Two of these face each other in a gripper for food, 600 a year, and each must curl inward on +1 bar and outward on -0.5 bar. At the socket mouth the gripping face stands 20.4 mm from the middle and leans 15° out; the pair must take goods from 10 to 100 mm across and boxes 55 mm tall, and each must press with 1.8 N near its end, for 4.8 million strokes. Measured outward from the gripping face and up from the mouth, the D-shaped socket spans -0.7 to 20.0 mm, is 20.6 wide and has its roof at 12.5. A rigid D-shaped plug inside the root spans 1.0 to 18.3 mm, is 17.2 wide, and reaches from 1.5 up to a shoulder at 10.5, with a nose tapered to 13.7 × 13.6; air comes through it. Torn scraps must be visible among the goods.

The finger is its own motor and hinge, so I mould it in one piece from blue food-grade silicone of 55 Shore A. Two mould halves close round a core, and air strips the finger off through its open root.

A smooth back would have to stretch to bend. Six folds, 1.7 mm thick, open instead. The gripping wall is 3.4 mm, with seven notches that thin it to 2.0 mm where it should flex. Seven ribs, 2 mm high, touch the goods. The length of 66.8 mm covers a 55 mm box.

The folds get lower toward a flat 4.5 mm tip, which reaches small pieces. Inside, the chamber runs straight up to the plug with no ledge to start a tear.

The root ends in a 2.5 mm lip. Between shoulder and roof it has 2.0 mm, so it is squeezed by a fifth and seals. Its 14.5 × 14.4 mm opening passes over the nose, then covers the shoulder by 1.4 mm. Life needs a test.

CAD program (build123d, mm):

```python
"""Finger."""

import math
from build123d import *

CROWN = 1.2  # sockets and folds end in half an ellipse, this much deeper than half wide
LEAST_CORNER = 0.8
CUFF = (-0.6, 19.9, 20.4, 1.5)
POCKET_H = 12.5
LEAD_IN = 0.4
SQUEEZE = 0.2  # of every seal
FOLDS = [
    (-1, 19.7, 0), (0.3, 19.7, 1), (2.7, 17.9, 2.2),
    (3.1, 13.3, 1), (5.4, 13.3, 1), (6.0, 19.2, 2), (11.7, 19.0, 2),
    (11.9, 13.0, 1), (14.2, 13.0, 1), (15.2, 18.6, 2), (20.5, 18.3, 2),
    (20.7, 12.4, 1), (22.9, 12.4, 1), (24.2, 17.7, 2), (29.3, 17.2, 2),
    (29.5, 11.5, 1), (31.9, 11.5, 1), (33.2, 16.5, 2), (38.1, 15.9, 2),
    (38.3, 10.3, 1), (40.6, 10.2, 1), (42.1, 14.8, 2), (46.2, 14.2, 2),
    (47.4, 7.6, 0.6), (50.2, 12.9, 2.5), (53.6, 12.4, 3),
    (56.9, 5.4, 5),
]
FINGER_L = 66.8
ROOT_W = 19.8
TIP_W = 18
TIP_T = 4.5
TIP_FLAT = 62  # the back is flat from here on
TIP_SWEEP_R = 10
TIP_R = 2
EDGE_R = 0.6
SIDE_FLAT = (5, 3)  # the folds fade out this far from the gripping face: at the root, at the tip
BACK_FLAT = 0.8
ROOT_FLARE = 0.5  # the gripping face swells toward the cuff
BACK_STEPS = 16
CORNER_STEPS = 8
SECTION_STEP = 1
SECTION_FAN = 4  # steps over which the folds even out on the gripping face
RIBS = 7
RIB_PITCH = 8.3
FIRST_NOTCH = 4.2
NOTCH_W = 3.5
NOTCH_DEPTH = 1.4
FIRST_RIB = 8.15
RIB_H = 2
RIB_FACE = 3.6
RIB_FOOT = 4.2
RIB_MARGIN = 0.8
RIB_R = 0.4
WALL = 1.7  # of folds and sides
GRIP_WALL = 3.4  # 2 at the notches
CHAMBER_END = (54.6, 6)
CHAMBER_R = 0.7
CHAMBER_CORNER = 2  # between the sides and the gripping wall, where every stroke works the silicone
CUFF_RISE = 0.2  # the cuff starts just inside the socket
CUFF_WALL = 1.6
LIP_T = 2.5
LIP_REACH = 1.4  # over the plug's shoulder
PLUG_BOTTOM = 1.5
PLUG_CORNER = 2.5
PLUG_NOSE = 1.8  # a side: the nose is smaller than the lip's opening, and spreads the lip as it goes in
NOSE_ANGLE = 30
EDGE_BREAK = 0.3
LAND_H = LIP_T * (1 - SQUEEZE)
PLUG = (CUFF[0] + CUFF_WALL, CUFF[1] - CUFF_WALL, CUFF[2] - 2 * CUFF_WALL, PLUG_CORNER)
FOLDS_TOP = -FOLDS[0][0]
NOSE_H = PLUG_NOSE / math.tan(math.radians(NOSE_ANGLE))


def d_outline(size, grow=0.0):
    """The D of sockets, cuffs and plugs: flat toward the object, crowned outside."""
    inner, outer, half, corner = size[0] - grow, size[1] + grow, size[2] / 2 + grow, max(size[3] + grow, LEAST_CORNER)
    spring = outer - CROWN * half
    with BuildSketch(mode=Mode.PRIVATE) as outline:
        with BuildLine():
            FilletPolyline((spring, half), (inner, half), (inner, -half), (spring, -half), radius=corner)
            EllipticalCenterArc((spring, 0), CROWN * half, half, start_angle=-90, arc_size=180)
        make_face()
    return outline.sketch


def finger_width(down):
    return ROOT_W + (TIP_W - ROOT_W) * down / FINGER_L


def back_axes(down, depth):
    """Half axes (deep, wide) of the two quarter ellipses that round the back of the skin."""
    width, side = finger_width(down), SIDE_FLAT[0] + (SIDE_FLAT[1] - SIDE_FLAT[0]) * down / FINGER_L
    deep = min(CROWN * width / 2, max(depth - side, depth / 2))
    return deep, min(CROWN * deep, (width - BACK_FLAT) / 2)


def corner_start(back, radius):
    """How far along the sides and back the round of a corner begins, so that it is tangent to them and to the gripping face."""
    reach = radius
    for _ in range(CORNER_STEPS):
        reach += radius * (1 + abs(back.tangent_at(reach / back.length).Y)) - back.position_at(reach / back.length).X
    return reach


def finger_section(face_point, back_point, width, chamber=False):
    """A slice between two points (down, out): square at the gripping face, round at the back. The chamber's back is the skin's, one wall further in."""
    way = Vector(back_point[1] - face_point[1], 0, face_point[0] - back_point[0])
    depth = way.length
    plane = Plane((face_point[1], 0, -face_point[0]), x_dir=way, z_dir=way.cross(Vector(0, 1, 0)))
    if chamber:
        deep, wide = (axis - WALL for axis in back_axes(face_point[0], GRIP_WALL + depth + WALL))
        sunk = max(0, deep - depth + 1.5 * EDGE_R)  # near the tip the round reaches into the gripping wall, and the chamber narrows
        deep, width = deep - sunk, width - 1.5 * sunk
        wide = min(wide, (width - BACK_FLAT) / 2)
        corner = min(CHAMBER_CORNER, 0.4 * depth)
    else:
        deep, wide = back_axes(face_point[0], depth)
        corner = min(EDGE_R, depth / 4)
    spring, flat, half = depth - deep, width / 2 - wide, width / 2
    with BuildLine(mode=Mode.PRIVATE) as back:
        Line((0, -half), (spring, -half))
        EllipticalCenterArc((spring, -flat), deep, wide, start_angle=-90, arc_size=90)
        Line((depth, -flat), (depth, flat))
        EllipticalCenterArc((spring, flat), deep, wide, start_angle=0, arc_size=90)
        Line((spring, half), (0, half))
    wire = back.wire()
    start = corner_start(wire, corner)
    step = (wire.length - 2 * start) / BACK_STEPS
    points = sorted(wire.positions([(start + k * step) / wire.length for k in range(BACK_STEPS + 1)]), key=lambda p: math.atan2(p.Y, p.X))
    out, across, _ = map(abs, wire.tangent_at(start / wire.length))
    edge = points[-1].Y - corner * out
    with BuildSketch(plane, mode=Mode.PRIVATE) as section:
        with BuildLine():
            tangents = [(side * step * out, step * across) for side in (1, -1)]
            add(Edge.make_spline(points, tangents, parameters=list(range(BACK_STEPS + 1)), scale=False))  # sides and back as one smooth curve
            RadiusArc(points[-1], (0, edge), -corner)
            Line((0, edge), (0, -edge))
            RadiusArc((0, -edge), points[0], -corner)
        make_face()
    return section.sketch


def bellows(corners, chamber=False):
    """A loft through slices at even steps along a folded back. They fan out a little, so that the folds fade toward the gripping face."""
    with BuildLine(mode=Mode.PRIVATE) as back:
        FilletPolyline([c[:2] for c in corners], radius=[c[2] for c in corners[1:-1]])
    count = round(back.wire().length / SECTION_STEP)
    points = sorted(back.wire().positions([i / count for i in range(count + 1)]), key=lambda p: p.X)
    slices = []
    for i, point in enumerate(points):
        reach = min(SECTION_FAN, i, count - i)
        down = sum(p.X for p in points[i - reach:i + reach + 1]) / (2 * reach + 1)
        face = GRIP_WALL if chamber else -ROOT_FLARE * max(0, (FIRST_NOTCH - down) / (FIRST_NOTCH - points[0].X))
        width = finger_width(down) - 2 * WALL * chamber
        slices.append(finger_section((down, face), (point.X, point.Y), width, chamber).wire())
    return Solid.make_loft(slices)


def chamber_corners():
    """The folded back, one wall further in; the chamber ends in the last fold."""
    corners = [(FOLDS[0][0], FOLDS[0][1] - WALL, 0)]
    for before, corner, after in zip(FOLDS, FOLDS[1:], FOLDS[2:]):
        here = Vector(corner[:2])
        first, second = (here - Vector(before[:2])).normalized(), (Vector(after[:2]) - here).normalized()
        mitre = (first + second) * (WALL / (1 + first.dot(second)))
        valley = first.cross(second).Z > 0
        corners.append((here.X + mitre.Y, here.Y - mitre.X, corner[2] + WALL if valley else CHAMBER_R))
    return corners + [(*CHAMBER_END, 0)]


def folded_body():
    """The folded part of the finger, round its air chamber."""
    skin = bellows(FOLDS + [(TIP_FLAT, TIP_T, TIP_SWEEP_R), (FINGER_L - TIP_R, TIP_T, 0)])
    chamber = bellows(chamber_corners(), chamber=True)
    *outside, outer_mouth = skin.faces().sort_by(Axis.Z)
    *inside, inner_mouth = chamber.faces().sort_by(Axis.Z)
    rim = Face(outer_mouth.outer_wire(), [inner_mouth.outer_wire()])
    return Solid(Shell([*outside, rim, *inside]))


def grip_rib(down):
    with BuildPart(mode=Mode.PRIVATE) as rib:
        with BuildSketch(Plane.XZ):
            with Locations((0, -down)):
                Polygon((0, RIB_FOOT / 2), (-RIB_H, RIB_FACE / 2), (-RIB_H, -RIB_FACE / 2), (0, -RIB_FOOT / 2), align=None)
        extrude(amount=finger_width(down) / 2 - RIB_MARGIN, both=True)
        fillet(rib.edges() - rib.faces().sort_by(Axis.X)[-1].edges(), RIB_R)
    return rib.part


def plug_body(top):
    """The D of the root plug with its tapered nose, up to this height."""
    with BuildPart(mode=Mode.PRIVATE) as body:
        with BuildSketch(Plane.XY.offset(PLUG_BOTTOM)):
            add(d_outline(PLUG))
        extrude(amount=top - PLUG_BOTTOM)
        nose = body.faces().sort_by(Axis.Z)[0]
        chamfer(nose.edges(), PLUG_NOSE, NOSE_H, reference=nose)
    return body.part


lip_seat = POCKET_H - LAND_H - (LIP_T - LAND_H) / 2  # the lip is drawn as moulded, so it presses on plug and roof alike
straight = FINGER_L - TIP_R
with BuildPart() as finger:
    add(folded_body())
    mouth = Face(finger.faces().sort_by(Axis.Z)[-1].inner_wires()[0])

    # rounded tip
    ends = [(straight + TIP_R * math.sin(a), TIP_R * (1 - math.cos(a))) for a in map(math.radians, (0, 20, 40, 60, 80))]
    loft([finger_section((down, inset), (down, TIP_T - inset), finger_width(straight) - 2 * inset) for down, inset in ends])

    # notches in the gripping face, where the finger bends
    notch_r = NOTCH_DEPTH / 2 + NOTCH_W**2 / (8 * NOTCH_DEPTH)
    with BuildSketch(Plane.XZ):
        with Locations(*[(NOTCH_DEPTH - notch_r, -FIRST_NOTCH - k * RIB_PITCH) for k in range(RIBS)]):
            Circle(notch_r)
    extrude(amount=ROOT_W, both=True, mode=Mode.SUBTRACT)

    # gripping ribs
    add([grip_rib(FIRST_RIB + k * RIB_PITCH) for k in range(RIBS)])

    # cuff, which thickens round the plug's nose, and its sealing lip
    with BuildPart() as cuff:
        with BuildSketch(Plane.XY.offset(CUFF_RISE)):
            add(d_outline(CUFF))
        extrude(amount=lip_seat + LIP_T - CUFF_RISE)
        chamfer(cuff.faces().sort_by(Axis.Z)[-1].edges(), LEAD_IN)

        # room for the plug; the chamber runs straight up into it, with no ledge to start a tear
        add(plug_body(lip_seat), mode=Mode.SUBTRACT)
        extrude(mouth, lip_seat - FOLDS_TOP, dir=(0, 0, 1), mode=Mode.SUBTRACT)
        extrude(d_outline(PLUG), FOLDS_TOP, mode=Mode.SUBTRACT)

        # opening of the lip
        with BuildSketch(Plane.XY.offset(lip_seat)):
            add(d_outline(PLUG, -LIP_REACH))
        extrude(amount=LIP_T, mode=Mode.SUBTRACT)
        chamfer(cuff.faces().sort_by(Axis.Z)[-1].inner_wires()[0].edges(), EDGE_BREAK)

result = finger.part
```
